A knee drive needs a frame over its gear train, to hold the shafts' outer ends and the motor's stator. Datum: knee axis, x along the train, z up from the base's underside.

1. Bearings, tops at z 27.1: 12×21×5 at x 0; 5×13×4 at x 34.8 and 64.9; 8×16×5 at x 97.9. Shim or spring washers above them, 0.5 to 0.9 high.
2. Stator 50×8 at x 97.9, from z 14, with 4 mm of winding beyond each face.
3. Base at z 9: 3 mm dowels, standing 12 mm out, at x −24 and 127.8; M3 screws at (−24, ±5.5), (49.5, ±24.7), (127.8, ±5.5).
4. Clear these radii: 28.8 at x 0, z 9.8 to 16.3, as far as ±128° from the x axis (a swinging gear sector, with a hub of 11 all round); 24.9 at x 34.8, up to z 20.8, with a hub of 6.5 up to z 22.8; a pinion of 6.7 at x 64.9, z 16.5 to 21.1; and the motor's rotor, 16.9 at x 97.9, up to z 24, with a recess of 13 in its end, down to z 21.7. Clear two 6 mm stop pins too, at (−18.3, ±18.5), up to z 16.3.
5. Two stop wedges, 14 to 22.3 mm from the knee axis, with backs at ±150°, push with up to 32 N m. They lie from z 9 to 17. A 5.2 mm round bead on each back, centred 18.5 mm along it from the knee axis and 1.7 mm behind it, is pressed into the frame.
6. Sensor board at z 30: M2 screws at x 20, 44.5, 85. Cover: M2.5 screws at (−17, ±20), (18, ±23).
7. 400 a year.

One piece carries every upper bearing and the stator, so their positions come from one milling job. I use 7075-T6 for its strength in thin sections.

A 2.5 mm deck lies just over the large wheel. An 8 mm wide spine stiffens it, and widens to a 20 mm bridge over the motor. The stator is bonded into a ring with a 1.3 mm wall. The ring is open beside the pinion, which would otherwise pass it with 0.05 mm to spare.

The leg below the knee axis is a wedge whose flanks back the stop blocks: 32 N m at about 18 mm is nearly 1,800 N. The dowel there has a round hole and places the case. The far one has a 3.4 × 3.02 mm slot, which forgives 0.2 mm of spacing error each way. Bearing seats have 0.01 mm of clearance, so the case slides on and the spring washers can work.

CAD program (CadQuery, mm):

```python
"""Gear case. Holds the outer bearing of every shaft and the stator, and stands on the chassis on four legs."""

import math
import cadquery as cq

KNEE_RANGE = 110
BOSS_TOP = 9
MILL_R, LEAD_IN = 2.2, 0.3
KNEE_SCREWS = [(x, s * y) for x, y in ((-17, 20), (18, 23)) for s in (1, -1)]
FIRST, SECOND, THIRD = (0.6, 27, 83), (0.7, 17, 69), (0.8, 17, 70)
SLOW_X = THIRD[0] * (THIRD[1] + THIRD[2]) / 2
FAST_X = SLOW_X + SECOND[0] * (SECOND[1] + SECOND[2]) / 2
MOTOR_X = FAST_X + FIRST[0] * (FIRST[1] + FIRST[2]) / 2
SMALL = (5, 13, 4)
ROTOR_BEARING = (8, 16, 5)
OUTER_BEARING = (12, 21, 5)
HIGH_SEAT = 27.1
SMALL_WAVE, ROTOR_WAVE = (12.6, 10, 0.2, 0.8), (15.6, 12.8, 0.2, 0.9)  # wave washers over the fast shafts' upper bearings: outside, bore, sheet, working height
OUTPUT_SHIM = (18, 20.8, 0.5)  # over the upper bearing at x 0, chosen to leave under 0.05 of end play: bore, outside, thickness
SLIDE, CASE_LEAD = 0.01, 0.6  # the upper bearings slide in their seats, H7
SECTOR_HALF = 68
STATOR_Z = 14
STATOR_D = 50
STACK = 8
AIR_D = 35
BUMPER_FROM = 14
BUMPER_L = 8
BUMPER_SPAN = 30
BUMPER_LEAD = 3
BEAD = (18.5, 1.7)
BEAD_D = 5
POST_R = 25.5
FLANK = SECTOR_HALF + KNEE_RANGE / 2
POST_ANGLE = FLANK - BUMPER_LEAD + BUMPER_SPAN
DECK, DECK_TOP, DECK_R, SPINE_W, SPINE_TOP, WING_FOOT = 21.3, 23.8, 16, 8, 28.9, 17.3  # gear case
RING_FOOT, RING_TOP, RING_R, RING_GAP, BRIDGE, BRIDGE_HALF, ISLAND = 12.5, 23.2, 26.3, 13, 27, 10, 24.6
LEG_R, LOW_LEG, MID_LEG, HIGH_LEG = 3.2, (-24, 5.5), (49.5, 24.7), (127.8, 5.5)
CASE_SCREWS = [(x, s * y) for x, y in (LOW_LEG, MID_LEG, HIGH_LEG) for s in (1, -1)]
DOWELS, DOWEL_L = [(LOW_LEG[0], 0), (HIGH_LEG[0], 0)], 16  # they guide the gear case before the stator reaches the rotor
DOWEL_SLOT, SLOT_DRILL = (3.4, 3.02), 2.8  # length and width, and the hole that it is milled out from
SENSOR_Z = 30
SENSOR_SCREWS = [(20, 0), (44.5, 0), (85, 0)]


def sin(degrees):
    return math.sin(math.radians(degrees))


def cos(degrees):
    return math.cos(math.radians(degrees))


def tan(degrees):
    return math.tan(math.radians(degrees))


def level(z):
    return cq.Workplane("XY", origin=(0, 0, z))


def sharp(plate):
    """Selects the upright edges of a plate at which its sides don't run on smoothly."""
    ends = [(e.positionAt(t), e.tangentAt(t)) for e in plate.faces("<Z").edges().vals() for t in (0, 1)]

    def turns(edge):
        center = edge.Center()
        tangents = [tangent for point, tangent in ends if math.hypot(point.x - center.x, point.y - center.y) < 1e-4]
        return tangents[0].cross(tangents[-1]).Length > sin(2)

    return plate.edges("|Z").filter(turns)


def turned(profile):
    """A solid of revolution about Z from (radius, height) points."""
    return cq.Workplane("XZ").polyline(profile).close().revolve(360, (0, 0), (0, 1))


def seat(d, depth, lead=LEAD_IN):
    """A bore that runs up from z = 0, with its lead-in."""
    return turned([(0, 0), (d / 2 + lead, 0), (d / 2, lead), (d / 2, depth), (0, depth)])


PITCH = {2: 0.4, 2.5: 0.45, 3: 0.5, 4: 0.7, 5: 0.8}


def tapped(d, depth):
    """A blind tapped hole that runs up from z = 0; the drill goes 1.6 pitches further and ends in its point."""
    core, end = (d - PITCH[d]) / 2, depth + 1.6 * PITCH[d]
    return turned([(0, 0), (d / 2, 0), (d / 2, depth), (core, depth), (core, end), (0, end + core / tan(70))])


def pin_hole(d, depth):
    """A reamed blind hole that runs up from z = 0."""
    core = d / 2 - 0.1
    return turned([(0, 0), (d / 2 + LEAD_IN, 0), (d / 2, LEAD_IN), (d / 2, depth), (core, depth), (core, depth + 0.6), (0, depth + 0.6 + core / tan(70))])


def pin_slot(length, width, depth):
    """A blind slot along X that runs up from z = 0, milled out from a drilled hole."""
    slot = level(0).slot2D(length, width).extrude(depth)
    lead = level(0).slot2D(length + 2 * LEAD_IN, width + 2 * LEAD_IN).extrude(LEAD_IN, taper=45)
    drilled = turned([(0, 0), (SLOT_DRILL / 2, 0), (SLOT_DRILL / 2, depth), (0, depth + SLOT_DRILL / 2 / tan(70))])
    return slot.union(lead).union(drilled)


GEAR_AXES = [(SLOW_X, 0), (FAST_X, 0), (MOTOR_X, 0)]
BEADS = [(BEAD[0] * cos(POST_ANGLE) - BEAD[1] * sin(POST_ANGLE), s * (BEAD[0] * sin(POST_ANGLE) + BEAD[1] * cos(POST_ANGLE))) for s in (1, -1)]
HIGH_SEATS = [(x, bearing[1] + SLIDE, HIGH_SEAT - bearing[2], HIGH_SEAT + high, round(bore))  # place, bore, its mouth and floor, hole behind it
              for x, bearing, (bore, high) in ((0, OUTER_BEARING, OUTPUT_SHIM[::2]), (SLOW_X, SMALL, SMALL_WAVE[1::2]), (FAST_X, SMALL, SMALL_WAVE[1::2]), (MOTOR_X, ROTOR_BEARING, ROTOR_WAVE[1::2]))]
ENTRY, GLUE_GAP, STATOR_RIM = 0.7, 0.05, 0.6
CASE_THREAD = 8
DOWEL_DEPTH = 4
DOWEL_HOLE, SLOT_DEPTH, BEAD_HOLE = DOWEL_L - DOWEL_DEPTH + 0.5, DOWEL_L - DOWEL_DEPTH + 0.3, BUMPER_L + 0.3


def post():
    """The gear case's lowest leg: a wedge whose two faces back the bumpers."""
    corner, back = (POST_R * cos(POST_ANGLE), POST_R * sin(POST_ANGLE)), (LOW_LEG[0] - LEG_R, LOW_LEG[1] + LEG_R / 2)
    return (
        cq.Sketch()
        .polygon([(0, 0), corner, back, (back[0], -back[1]), (corner[0], -corner[1]), (0, 0)])
        .vertices("<X").fillet(LEG_R)
        .reset().vertices(">Y or <Y").fillet(2)
        .reset().circle(BUMPER_FROM, mode="s")
    )


stack_top, heel = STATOR_Z + STACK, LOW_LEG[1] + 2.5
fan = (  # it spans the post and the two lowest cover screws
    cq.Workplane("XY")
    .polyline([(0, 0), KNEE_SCREWS[0], (LOW_LEG[0], heel), (LOW_LEG[0], -heel), KNEE_SCREWS[1]])
    .close()
    .offset2D(LEG_R)
)

deck = cq.Sketch().circle(DECK_R).face(fan.val())
for x, y in KNEE_SCREWS[2:]:
    deck.push([(x / 2, y / 2)]).slot(math.hypot(x, y), 2 * LEG_R, angle=math.degrees(math.atan2(y, x)))
deck = (
    deck.push([(MID_LEG[0], 0)]).slot(2 * MID_LEG[1], 2 * LEG_R, angle=90)
    .push([(SLOW_X / 2, 0)]).rect(SLOW_X, SPINE_W)
    .push([((SLOW_X + FAST_X) / 2, 0)]).slot(FAST_X - SLOW_X, 2 * BRIDGE_HALF)
    .clean()
)
case = sharp(level(DECK).placeSketch(deck).extrude(DECK_TOP - DECK)).fillet(MILL_R)

spine = (  # it runs on as a bridge over the motor
    cq.Sketch()
    .push([((MOTOR_X + HIGH_LEG[0]) / 2 - 2, 0)]).rect(HIGH_LEG[0] - MOTOR_X + 4, 2 * BRIDGE_HALF)
    .reset().vertices().fillet(LEG_R)
    .reset().circle(OUTER_BEARING[1] / 2 + 2)
    .push(GEAR_AXES[:1]).circle(SMALL[1] / 2 + 2.5)
    .push([(FAST_X / 2, 0)]).rect(FAST_X, SPINE_W)
    .push([((FAST_X + MOTOR_X) / 2, 0)]).slot(MOTOR_X - FAST_X, 2 * BRIDGE_HALF)
    .clean()
)
case = case.union(sharp(level(DECK).placeSketch(spine).extrude(SPINE_TOP - DECK)).fillet(MILL_R))

for foot, start in ((RING_FOOT, MOTOR_X), (DECK, FAST_X - LEG_R)):  # the ring round the stator, blended into its lug and into the deck
    hoop = (
        cq.Sketch()
        .push([((start + HIGH_LEG[0] + LEG_R) / 2, 0)]).rect(HIGH_LEG[0] + LEG_R - start, 2 * BRIDGE_HALF)
        .reset().vertices().fillet(LEG_R)
        .push([(MOTOR_X, 0)]).circle(RING_R)
        .clean()
    )
    case = case.union(sharp(level(foot).placeSketch(hoop).extrude(RING_TOP - foot)).fillet(MILL_R))

case = case.union(level(WING_FOOT).pushPoints(KNEE_SCREWS).circle(3).extrude(DECK - WING_FOOT))

legs = (
    post()
    .push(DOWELS[1:]).slot(2 * HIGH_LEG[1], 2 * LEG_R, angle=90)
    .push(CASE_SCREWS[2:4]).circle(3)
)
case = case.union(level(BOSS_TOP).placeSketch(legs).extrude(DECK - BOSS_TOP))
case = case.union(level(SPINE_TOP).pushPoints(SENSOR_SCREWS).circle(2.2).extrude(SENSOR_Z - SPINE_TOP))

# the stator's seat, bonded, and room for its end turns
case = case.cut(seat(STATOR_D + GLUE_GAP, stack_top - RING_FOOT).translate((MOTOR_X, 0, RING_FOOT)))
case = case.cut(level(RING_FOOT).center(MOTOR_X, 0).circle(STATOR_D / 2 - STATOR_RIM).extrude(ISLAND - RING_FOOT))
case = case.cut(level(ISLAND).center(MOTOR_X, 0).circle(STATOR_D / 2 - STATOR_RIM).circle(AIR_D / 2 - 0.5).extrude(BRIDGE - ISLAND))
case = case.union(level(HIGH_SEAT - ROTOR_BEARING[2]).center(MOTOR_X, 0).circle(BRIDGE_HALF).extrude(ISLAND - HIGH_SEAT + ROTOR_BEARING[2]))

# the ring opens beside the fast pinion
case = case.cut(level(RING_FOOT).center(MOTOR_X - RING_R, 0).rect(10, RING_GAP).extrude(DECK - RING_FOOT))

for x, d, mouth, floor, clear in HIGH_SEATS:
    case = case.cut(seat(d, floor - mouth, CASE_LEAD).translate((x, 0, mouth)))
    case = case.cut(level(mouth - 3).center(x, 0).circle(d / 2 + ENTRY).extrude(3))
    case = case.cut(level(0).center(x, 0).circle(clear / 2).extrude(SENSOR_Z + 1))

for points, hole in ((CASE_SCREWS, tapped(3, CASE_THREAD)), (DOWELS[:1], pin_hole(3, DOWEL_HOLE)), (DOWELS[1:], pin_slot(*DOWEL_SLOT, SLOT_DEPTH))):
    for x, y in points:
        case = case.cut(hole.translate((x, y, BOSS_TOP)))

case = case.cut(level(BOSS_TOP).pushPoints(BEADS).circle(BEAD_D / 2).extrude(BEAD_HOLE))
case = case.cut(level(0).pushPoints(KNEE_SCREWS).circle(1.25).extrude(SENSOR_Z + 1))
case = case.cut(level(0).pushPoints(SENSOR_SCREWS).circle(1).extrude(SENSOR_Z + 1))

result = case
```
